Pressing on a chip's lead with about 0.3 N and carrying 0.5 A to the board, this spring contact works in air of up to 150 °C, beside neighbours at 0.65 mm pitch. In mm out from the chip's body and up from the board, the lead's foot, 0.15 thick, lies from 0.8 to 1.6 out on a seat at 13.1; the base has slits 0.25 wide, one from 3.3 to 12.65 with its bottom at 2.8 and holes 2.3 deep in it, 0.7 long at 10.4 and 11.9 and 0.5 long at 3.55, and one across a ridge from 2.2 to 3.3 with its bottom at 13.7; the 1.6 thick board has a 0.7 hole at 3.55. To free the lead, a cam of 7 radius, centred 4.45 out and 19.74 up, drops 2.7, 10,000 times; the open contact must stay within 13.75 out and 16.2 up, or 14.8 beyond 8.6 out. We use 170,000 a year.

A strip bent across its thickness would be far too soft at this pitch, so the contact is a flat blank on edge, 0.2 mm thick, with no bends. At 170,000 a year a progressive die pays.

The spring is a C, 0.65 mm deep and about 13 mm long, folded into 3.1 mm of height. The cam pushes the lever outward and turns arm and tip by about 9.8°, which takes the nose to 1.9 mm, past the lead's toe. I estimate 0.58% strain at the worst bend. Phosphor bronze would yield, so I use mill-hardened beryllium copper, gold plated.

The tip is stamped 0.25 mm below the seat. A lead lifts it 0.40 mm in all, which at about 0.75 N/mm gives 0.30 N. Two lugs with 0.08 mm barbs hold the bar down. The bar's outer end stands 1.1 mm past the lever, as a shoulder to press on. The 0.4 mm tail comes 1.4 mm through the board.

CAD program (build123d, mm):

```python
"""Inner contact. X runs out from the chip's body; Z = 0 lies 4 mm below the board's upper face."""

from build123d import *

TAIL_Z = 1
FLOOR_Z = 6.8
SEAT_Z = 17.1
COMB_Z = 18.4
STRIP_T, BLEND, END_R, BEND_R = 0.2, 0.15, 0.2, 0.4
NOSE_U, TIP_W, BROW_U, THROAT_Z, ARM_W = 0.5, 0.35, 1.4, 17.75, 0.9
HUMP_U, HUMP_RAMP, HUMP_END_U, HUMP_Z = 3.7, 0.3, 5.2, 19.3
PRELOAD = 0.25  # the seat moves the fitted tip up and outward by this; it is drawn as stamped, into the seat
BAR_END_U, BAR_H, ROOT_U, SLOT_W = 12.5, 0.6, 10.8, 0.45
BOW_U, BOW_W, BOW_H, BOW_R = 4.1, 0.65, 3.1, 1.5  # C-spring
THROAT_U, ELBOW_U, KNEE_U, LAP_U, ARM_Z = 2.1, 4.8, 6.7, 7.4, 13.3  # bends of the arm
HIP_U, HIP_Z, WAIST_U = 11.4, 14.5, 10.4  # the lever's back slopes out to a hip, and is undercut below it
LEVER_U, LEVER_Z, LEVER_W, LEVER_R, CROOK_U = 9.6, 18.5, 0.8, 0.35, 10.1
LUGS_U, LUG_W, LUG_H, BARB, BARB_LEAD = (10.4, 11.9), 0.7, 2.2, 0.08, 0.8
TAIL_W = 0.4
TAILS_U = INNER_U, MIDDLE_U, OUTER_U = 3.55, 5.55, 7.55


def contact_edges(tail_u):
    """The blank's edges in turn, each a list of corners: outward, up, radius."""
    heel, tail = INNER_U - TAIL_W / 2, tail_u - TAIL_W / 2
    lug_z, bar_z, bow_z = FLOOR_Z - LUG_H, FLOOR_Z + BAR_H, FLOOR_Z + BAR_H + SLOT_W
    bow_top, tip_z, lever_top = bow_z + BOW_H, SEAT_Z - PRELOAD, LEVER_Z + LEVER_R
    barb = [(LUG_W / 2, FLOOR_Z, 0), (LUG_W / 2, lug_z + BARB_LEAD + BARB, 0), (LUG_W / 2 + BARB, lug_z + BARB_LEAD, 0),
            (LUG_W / 2 - BLEND, lug_z, BLEND)]
    inner, outer = [[(at - u, z, r) for u, z, r in barb] + [(at + u, z, r) for u, z, r in barb[::-1]] for at in LUGS_U]
    return {
        "throat": [(NOSE_U, tip_z, BLEND), (NOSE_U + TIP_W, tip_z, BLEND), (THROAT_U, THROAT_Z, BEND_R),
                   (ELBOW_U, THROAT_Z, BEND_R), (KNEE_U, ARM_Z, ARM_W),
                   (CROOK_U, ARM_Z, BEND_R), (WAIST_U - BOW_W, bow_top, BEND_R), (BOW_U, bow_top, BOW_R)],
        "slot": [(BOW_U, bow_z, BOW_R), (ROOT_U, bow_z, END_R), (ROOT_U, bar_z, END_R), (heel, bar_z, BLEND)],
        "heel": ([(heel, FLOOR_Z, BLEND), (tail, FLOOR_Z, 0)] if tail > heel else []) + [(tail, TAIL_Z, BLEND)],
        "tail": [(tail + TAIL_W, TAIL_Z, BLEND), (tail + TAIL_W, FLOOR_Z, 0), *inner[:3]],
        "lugs": inner[3:] + outer[:-3],
        "toe": [*outer[-3:], (BAR_END_U, FLOOR_Z, BLEND)],
        # The bar's top stands out past the lever, over the outer lug: the contact is pressed in by this shoulder
        "mouth": [(BAR_END_U, bow_z + BOW_W, BLEND),
                  *[(BOW_U + BOW_W, z, BOW_R - BOW_W) for z in (bow_z + BOW_W, bow_top - BOW_W)],
                  (WAIST_U, bow_top - BOW_W, ARM_W), (HIP_U, HIP_Z, BEND_R)],
        "lap": [(LEVER_U + LEVER_W / 2, lever_top, LEVER_R), (LEVER_U - LEVER_W / 2, lever_top, LEVER_R),
                (CROOK_U, ARM_Z + ARM_W, BEND_R), (LAP_U, ARM_Z + ARM_W, BEND_R), (HUMP_END_U, HUMP_Z, ARM_W),
                (HUMP_U + HUMP_RAMP, HUMP_Z, BEND_R), (HUMP_U, COMB_Z, END_R), (BROW_U, COMB_Z, BEND_R)],
    }


def make_contact(tail_u):
    outline = sum(contact_edges(tail_u).values(), [])
    with BuildPart() as contact:
        with BuildSketch(Plane.XZ) as blank:
            Polygon(*[(u, z) for u, z, _ in outline], align=None)
            for u, z, radius in outline:
                if radius:
                    fillet(blank.vertices().sort_by_distance((u, z))[0], radius)
        extrude(amount=STRIP_T / 2, both=True)
    return contact.part


inner, middle, outer = map(make_contact, TAILS_U)

result = inner
```
